The round column of a rotary evaporator ends in a lid with a control panel. Design lid and panel as one part. Datum: column axis and the tube's top edge.

- Tube: 144 mm outside, 138 mm bore. Two 3.4 mm holes, 7.5 mm down, 30 degrees to each side of the rear.
- Window in the tube's front, open at the top, 107.2 mm wide there and narrowing evenly to 105.4 mm at the lower corners, which are rounded to 7 mm. Its lower edge is an arc of 72 mm radius, 88.6 mm down where it meets the sides (before rounding) and 111.5 mm at the centre. This part fills it; the panel's face is 48 mm in front of the axis.
- Circuit board: 100 x 70 mm, centred 44.5 mm down, 11 mm behind the face, with M3 holes at 90 x 60 mm.
- On the board, from its centre: display 28.6 x 16.6 mm, 8 mm left, 6 mm up; 6 mm shaft, 29 mm right, 9 mm up.
- A 0.25 mm polyester film, bonded to the panel's face, covers the screw heads and the gap round the display.
- The lift's screw heads end 8 mm down, near the axis.
- Fingers press and turn a knob on the panel. 24 V electronics inside; ethanol wiping.
- 1,000 a year.

Lid, flat panel and the slope beneath it meet in awkward curves, which moulding gives in one piece. Flame-retardant ABS suits a cover over electronics and stands ethanol, though not acetone.

The lid is 2.5 mm thick and the panel 3 mm, close enough to cool evenly. Under the panel a 45 degree slope runs out to the tube's surface and fills the arched window with 0.2 mm of play.

The panel hangs almost 90 mm below the lid and would give under a finger on the knob. Two gussets at its edges tie it back to the lid. They stand about 102 mm apart at the top, just enough for the 100 mm board between them.

A skirt 14 mm deep centres the lid in the tube. It runs round the rear and sides only, leaving the front to the board. Two bosses on it take self-tapping screws through the tube's holes. Their 2.3 mm pilot holes lie across the mould's draw and are drilled afterwards.

The mould parts under the lid, and a slide forms the panel's face and holes. So the panel leans back 0.6 degrees as draft.

The part in build123d (millimetres):

```python
"""Column cap. The origin lies on the column's axis, 562.5 below the tube's top edge; z points up and the front faces -y."""

from math import radians, sin, sqrt, tan
from build123d import *

CUT = Mode.SUBTRACT
HOOD_R, HOOD_WALL, COLUMN_TOP, CAP_WALL = 72, 3, 565, 2.5
HOOD_IN, HOOD_TOP = HOOD_R - HOOD_WALL, COLUMN_TOP - CAP_WALL
PANEL_Y = -48
PANEL_BOTTOM = 475
PANEL_WALL = 3
PANEL_DRAFT = 0.6
PANEL_HALF = sqrt(HOOD_R**2 - PANEL_Y**2)
CAP_SCREW_Z, CAP_SCREW_ANGLES = 555, (60, 120)
GUSSET_X, GUSSET_FOOT, GUSSET_END, GUSSET_END_H = 50.9, 490, 42, 12
CONTROL_HOLES = [(x, y) for x in (-45, 45) for y in (-30, 30)]
SPEED_WINDOW, SPEED_KNOB = (-8, 6, 26, 14), (29, 9)
PANEL = Pos(0, PANEL_Y, PANEL_BOTTOM) * Rot(90 - PANEL_DRAFT, 0, 0) * Pos(0, 43, 0)
CAP_HOLES = (PANEL, SPEED_WINDOW, CONTROL_HOLES, [(*SPEED_KNOB, 8, 8)])


def radial(angle, r, z):
    """A place at radius r whose z axis points outward."""
    return Rot(0, 0, angle) * Pos(r, 0, z) * Rot(0, 90, 0)


def way(place, x=0, y=0, z=1):
    return [round(v, 5) for v in (place * Pos(x, y, z)).position - place.position]


def section(points):
    """A closed outline. (u, v) is a corner, (u, v, R) a rounded corner, (u, v, um, vm) an arc through (um, vm)."""
    marks = []
    for i, p in enumerate(points):
        here = Vector(p[:2])
        if len(p) == 3:
            a, b = ((Vector(q[:2]) - here).normalized() for q in (points[i - 1], points[(i + 1) % len(points)]))
            half = radians(a.get_angle(b)) / 2
            marks += [(here + a * p[2] / tan(half), None), (here + b * p[2] / tan(half), here + (a + b).normalized() * p[2] * (1 / sin(half) - 1))]
        else:
            marks.append((here, Vector(p[2:]) if len(p) == 4 else None))
    ends = zip(marks[-1:] + marks, marks)
    return Face(Wire([Edge.make_line(a, b) if mid is None else Edge.make_three_point_arc(a, mid, b) for (a, _), (b, mid) in ends]))


def turned(points):
    """An (r, z) outline revolved about z."""
    with BuildPart() as body:
        with BuildSketch(Plane.XZ):
            add(section(points))
        revolve()
    return body.part


def filled(profile):
    """All that lies between an open profile and the axis."""
    return turned([(0, profile[0][1])] * (profile[0][0] > 0) + profile + [(0, profile[-1][1])] * (profile[-1][0] > 0))


def across(points, half):
    """A (y, z) outline extruded to both sides of x = 0."""
    with BuildPart() as body:
        with BuildSketch(Plane.YZ):
            add(section(points))
        extrude(amount=half, both=True)
    return body.part


def panel_window(gap=0):
    """The opening in the tube that the cap's face fills, seen from the front; it runs out above the tube."""
    half, centre = PANEL_HALF - gap, PANEL_BOTTOM - PANEL_Y
    with BuildSketch() as window:
        with Locations((0, centre + 50)):
            SlotCenterToCenter(100, 2 * (HOOD_R - gap), rotation=90)
        add(section([(-half, HOOD_TOP + 8), (1.3 - half, centre - 80), (half - 1.3, centre - 80), (half, HOOD_TOP + 8)]), mode=Mode.INTERSECT)
        fillet([v for v in window.vertices() if abs(v.X) > 1], 7)
    return window.sketch


def cap_face(depth, run):
    """Side view of the panel and the scoop under it, at a depth behind the face."""
    lean = (HOOD_TOP - PANEL_BOTTOM) * tan(radians(PANEL_DRAFT))
    return [(PANEL_Y + depth + lean, HOOD_TOP), (PANEL_Y + depth, PANEL_BOTTOM), (PANEL_Y + depth - run, PANEL_BOTTOM - run)]


def cap_gussets():
    """Two cheeks, flush with the panel's edges, brace it against the lid's skirt."""
    top, draft = cap_face(PANEL_WALL / 2, 0)[0], tan(radians(PANEL_DRAFT))
    foot = GUSSET_X + (HOOD_TOP - GUSSET_FOOT) * draft
    with BuildPart() as gussets:
        with BuildSketch(Plane.XZ):
            add(panel_window(0.2))
            add(section([(-GUSSET_X, HOOD_TOP), (-foot, GUSSET_FOOT), (foot, GUSSET_FOOT), (GUSSET_X, HOOD_TOP)]), mode=CUT)
        extrude(amount=HOOD_R, both=True)
        add(across([top, (top[0], GUSSET_FOOT), (GUSSET_END, HOOD_TOP - GUSSET_END_H), (GUSSET_END, HOOD_TOP)], HOOD_R), mode=Mode.INTERSECT)
    return gussets.part


def cap_moulding():
    with BuildPart() as cap:
        with BuildSketch(Plane.XZ):
            add(panel_window(0.2))
        extrude(amount=HOOD_R + 1)
        add(across(cap_face(0, 30) + cap_face(PANEL_WALL, 30)[::-1], HOOD_R), mode=Mode.INTERSECT)
        with BuildPart():
            add(turned([(HOOD_IN - 3.4, HOOD_TOP), (HOOD_IN - 3.2, HOOD_TOP - 14), (HOOD_IN - 0.55, HOOD_TOP - 14), (HOOD_IN - 0.4, HOOD_TOP)]))
            split(bisect_by=Plane((0, -20, HOOD_TOP), z_dir=(0, 1, 0.1)))
            with BuildSketch(Plane.XY.offset(HOOD_TOP - 13)), Locations([Rot(0, 0, a) * Pos(HOOD_IN - 4.3, 0) for a in CAP_SCREW_ANGLES]):
                Rectangle(8, 6)  # screw bosses
            extrude(amount=13, taper=-0.6)
            add(filled([(HOOD_R, HOOD_TOP), (HOOD_R - 0.05, COLUMN_TOP, 1), (0, COLUMN_TOP)]))
            split(bisect_by=Plane(PANEL), keep=Keep.BOTTOM)
        add(cap_gussets())
        add(panel_holes(*CAP_HOLES), mode=CUT)
    return cap.part


def panel_holes(place, window, screws, keys):
    """Display window, shaft hole (keys) and countersunk screw holes of the panel. A slide draws them along -y, so they are lengthened by the panel's lean."""
    _, out, up = way(place)
    slip = -PANEL_WALL * up / out
    with BuildPart() as holes:
        for x, y, width, height, radius in [(*window[:2], window[2] + 3.6, window[3] + 3.6, 0.6), *[(x, y, w + 0.8, h + 0.8, min(w, h) / 2) for x, y, w, h in keys],
                                            *[(x, y, 3.6, 3.6, 1.5) for x, y in screws]]:
            for depth, shift, draft in ((0, -slip / 2, 0), (PANEL_WALL, slip / 2, 0.15)):
                with BuildSketch(Plane(place).offset(-depth)), Locations((x, y + shift)):
                    RectangleRounded(width - draft, height + slip - draft, radius)
            loft()
        with Locations(place), Locations(*screws):
            add(filled([(1.4, -1.96), (3.36, 0)]))
    return holes.part


with BuildPart() as cap:
    add(cap_moulding())
    with Locations([radial(a, HOOD_IN, CAP_SCREW_Z) for a in CAP_SCREW_ANGLES]):
        Hole(1.15, 10)

result = cap.part
```
